Spray liquid falls on this spinning piece near its centre, and it must fling it outward as an even film.

- Datum: the shaft's shoulder, on the axis; z up.
- Shaft: 8 mm, with a flat 3.4 mm from the axis; the shoulder, 12 mm across, bears on top at z 0.
- Second disc below: top face at z -5.5, clamped against this piece by a nut. It carries a ring of teeth that begins at radius 34.8 and reaches z +0.5.
- Feed spout above: ends at radius 12, no lower than z +2.4, and delivers 3 L/min toward the axis, in a 3 mm jet that leaves centred at z +5 and slopes 12° downward.
- A shaft seal sits at z +10 and should be kept out of the jet.
- Speed to 16,000 rpm, drive torque 0.2 N m.
- Pesticides and fertilisers, daily rinsing.
- 4,000 a year.

At 16,000 rpm balance and chemical resistance matter most. Acetal bears the liquids, moulds accurately and is light: at a rim speed of 55 m/s the stress at the bore is only about 4 MPa.

The disc is 2.5 mm thick and 66 mm across, which leaves 1.8 mm to the teeth. Its hub goes down to z -5.5, so clamping the two discs sets a gap of 3 mm between them. The bore has a flat and 0.05 mm of play round the shaft, and the flat carries the torque.

The jet arrives heading inward. A ring 2.5 mm high at radius 8 to 10.5 turns back liquid that runs inward along the disc. The jet itself passes just above it and strikes the shaft below the seal, so the splash there is to be tested. From radius 17 outward, 24 ribs 1.2 mm high take the liquid up to speed; on a smooth face it would slip. They are evenly spaced, for balance. All features face straight up or down, so a plain two-part mould makes it.

With the spout as the brief has it, no disc below gets an even film. What the shaft throws off, and what climbs out over the ring, leaves at z +2.5 or higher, at least 1.3 mm above the ribs, and much of it flies past them. The spout's designer is therefore asked to close the spout's end and turn its 3 mm mouth straight down, centred at radius 14.5. The jet then covers radius 13 to 16 and lands on the bare face, 2.5 mm clear of the ring and 1 mm clear of the ribs, which begin at radius 17 to make room for it. Where it reaches them, 2.5 mm from its middle, it has spread to a depth of about 3² / (8 x 2.5) = 0.45 mm, well below their tops. The splash to be tested is then that from the face. Until the spout is changed, the film stays uneven.

The model, in build123d:

```python
"""Upper disc. The shaft's shoulder, z 0 in the brief, lies at z -78 here."""

import math
from build123d import *

DISC_Z, DISC_T, DISC_R, DISC_HUB_R, DISC_FLAT = (-78, -83.5), 2.5, (33, 39), 8, 3.4


def sin(degrees):
    return math.sin(math.radians(degrees))


def tan(degrees):
    return math.tan(math.radians(degrees))


def outline(corners, plane=Plane.XY):
    """A face through corners (u, v) or (u, v, radius)."""
    edges, ends = [], []
    for k, corner in enumerate(corners):
        before, here, after = (Vector(c[0], c[1]) for c in (corners[k - 1], corner, corners[(k + 1) % len(corners)]))
        if len(corner) < 3 or not corner[2]:
            ends.append((here, here))
            continue
        a, b = (before - here).normalized(), (after - here).normalized()
        half = a.get_angle(b) / 2
        ends.append((here + a * (corner[2] / tan(half)), here + b * (corner[2] / tan(half))))
        edges.append(Edge.make_three_point_arc(ends[-1][0], here + (a + b).normalized() * (corner[2] / sin(half) - corner[2]), ends[-1][1]))
    edges += [Edge.make_line(p[1], q[0]) for p, q in zip(ends, ends[1:] + ends[:1]) if (p[1] - q[0]).length > 1e-6]
    face = Face(Wire.combine(edges)[0])
    return (face if face.normal_at().Z > 0 else -face).moved(plane.location)


def oblong(u0, u1, v0, v1, r=0, plane=Plane.XY):
    return outline([(u0, v0, r), (u1, v0, r), (u1, v1, r), (u0, v1, r)], plane)


def level(z):
    return Plane.XY.offset(z)


def turned(profile, axis=Axis.Z, mode=Mode.ADD):
    """Revolves a profile of (radius, place along the axis)."""
    face = outline(profile, Plane.XZ) if axis == Axis.Z else outline([(p[1], p[0], *p[2:]) for p in profile])
    return revolve(face, axis, mode=mode)


def disc_bore(z):
    with BuildSketch(level(z)) as bore:
        Circle(4.05)
        add(oblong(DISC_FLAT + 0.05, 6, -5, 5), mode=Mode.SUBTRACT)
    return bore.sketch


top = DISC_Z[0]
with BuildPart() as part:
    turned([(0, top), (DISC_HUB_R, top), (DISC_HUB_R + 0.5, top + 2.5), (DISC_HUB_R + 2, top + 2.5), (DISC_HUB_R + 2.5, top), (DISC_R[0] - 0.1, top), (DISC_R[0], top - DISC_T),
            (DISC_HUB_R - 0.9, top - DISC_T), (DISC_HUB_R - 1, DISC_Z[1]), (0, DISC_Z[1])])
    # The ribs leave the face bare at radius 13 to 16, where the jet is to land.
    rib = Solid.extrude_taper(oblong(17, DISC_R[0] - 0.5, -0.6, 0.6, plane=level(top)), (0, 0, 1.2), 3)
    add([rib.rotate(Axis.Z, 15 * k) for k in range(24)])
    extrude(disc_bore(top), DISC_Z[1] - top, mode=Mode.SUBTRACT)

result = part.part
```
